Please design a cover that gives a robot's foot the look of a shoe and keeps fingers off its ankle servo. It is lifted at every step, so keep it light. We make 50 left ones a year.

All positions count from the floor under the ankle axis: x outward, y back, z up. The axis is at z 16.5.

The servo's case spans x -10 to 30 and reaches z 26.5. Its flange's rear face is at y 19, with a small gusset at each end, 6 long and 1.5 high. Beside the case stand two posts, from y -2 to 16.5, with tops at z 26.6 and outer faces at x -18 and 38.5. The sole's rim is 6 high.

Four 2.9 x 16 tapping screws hold the flange at x -14 and 34, z 11.5 and 21.5. They pass 2.5 mm of flange and must reach 8 mm into the posts.

The leg rolls round all this: stay within 45 mm of the ankle axis and ahead of y 32. The cover goes on from behind, after the servo.

The flange screws have 5.5 mm to spare, so they can hold the cover too. I give it two legs 5 mm thick behind the flange, which leaves 8.5 mm of screw in the posts and saves separate fasteners.

An arch of 26 mm radius covers the servo from y -3 to 24, with its crown at z 46.5. It clears the post tops by 0.3 mm. The farthest corner is 40 mm from the ankle axis, inside the leg's sweep. A gap of 40.6 mm between the legs lets the cover slide over the servo's case, and reliefs in their front faces clear the gussets.

It is printed in PLA on its back. The legs and the arch share that flat face, and the arch rises from it as a plain extrusion, so nothing needs support. The arch is drawn solid and printed with 15 % infill, which keeps it light.

CAD program (build123d, mm):

```python
"""Left shoe. In the foot's coordinates: an arch over the servo, with two legs that its flange screws hold."""

from build123d import *

PLAY = 0.3  # a side, between two printed pieces
M3_HOLE = 3.4
SERVO_L = 40.0
SHAFT_OFFSET = 10.0  # shaft to the middle of the case
FLANGE_Z = 27.0
FLANGE_T = 2.5
FLANGE_PITCH = (48.0, 10.0)
RELIEF_L, RELIEF_W, RELIEF_H = 7.6, 3.0, 2.2  # for a gusset, in each face that an ear lies on
WINDOW_L = SERVO_L + 0.6
ANKLE_H = 16.5
ANKLE_SERVO_Y = -10.5  # its bottom plate, which faces forward
SOLE_IN = -18.0
SOLE_RIM_H = 6.0
POST_BACK = ANKLE_SERVO_Y + FLANGE_Z
POST_OUT = 38.5
POST_H = 26.6
SHOE_R, SHOE_X, SHOE_Z, SHOE_FRONT = 26.0, 7.5, 20.5, -3.0
SHOE_LEG_T = 5.0  # the flange screws pass through its legs
SHOE_BACK = POST_BACK + FLANGE_T + SHOE_LEG_T


def grid(pitch, middle=(0, 0)):
    """The four corners of a hole pattern."""
    return [(middle[0] + i * pitch[0] / 2, middle[1] + j * pitch[1] / 2) for i in (-1, 1) for j in (-1, 1)]


FLANGE_HOLES = grid(FLANGE_PITCH, (SHAFT_OFFSET, 0))
ANKLE_HOLES = [(x, ANKLE_H + z) for x, z in FLANGE_HOLES]


def facing_front(y):
    """A plane across the robot at y, with x to its left and z up; it extrudes forward."""
    return Plane.XZ.offset(-y)


def gusset_section(length, height):
    """Both gussets of a standard servo's flange, or their reliefs: x runs along the case from its middle, y from the flange toward the shaft."""
    with BuildSketch() as section:
        Polygon((-SERVO_L / 2 - length, 0), (SERVO_L / 2 + length, 0), (SERVO_L / 2, height), (-SERVO_L / 2, height), align=None)
    return section.sketch


under, heel = POST_H + PLAY, SOLE_RIM_H + PLAY
with BuildPart() as shoe:
    with BuildSketch(facing_front(SHOE_BACK)):
        with Locations((SHOE_X, SHOE_Z)):
            Circle(SHOE_R)
        with Locations((SHOE_X, under)):
            Rectangle(2 * SHOE_R, 2 * SHOE_R, align=(Align.CENTER, Align.MAX), mode=Mode.SUBTRACT)
    extrude(amount=SHOE_BACK - SHOE_FRONT)
    with BuildSketch(facing_front(SHOE_BACK)):
        with Locations((SOLE_IN, heel)):
            Rectangle(POST_OUT - SOLE_IN, under + SHOE_LEG_T / 2 - heel, align=(Align.MIN, Align.MIN))
        chamfer(vertices().group_by(Axis.Y)[-1], SHOE_LEG_T)
        with Locations((SHAFT_OFFSET, under)):
            Rectangle(WINDOW_L, under, align=(Align.CENTER, Align.MAX), mode=Mode.SUBTRACT)
        with Locations(*ANKLE_HOLES):
            Circle(M3_HOLE / 2, mode=Mode.SUBTRACT)
    extrude(amount=SHOE_LEG_T)
    # Reliefs for the servo's gussets
    with BuildSketch(Plane.XY.offset(ANKLE_H)):
        with Locations((SHAFT_OFFSET, POST_BACK + FLANGE_T)):
            add(gusset_section(RELIEF_L, RELIEF_H))
    extrude(amount=RELIEF_W / 2, both=True, mode=Mode.SUBTRACT)

result = shoe.part
```
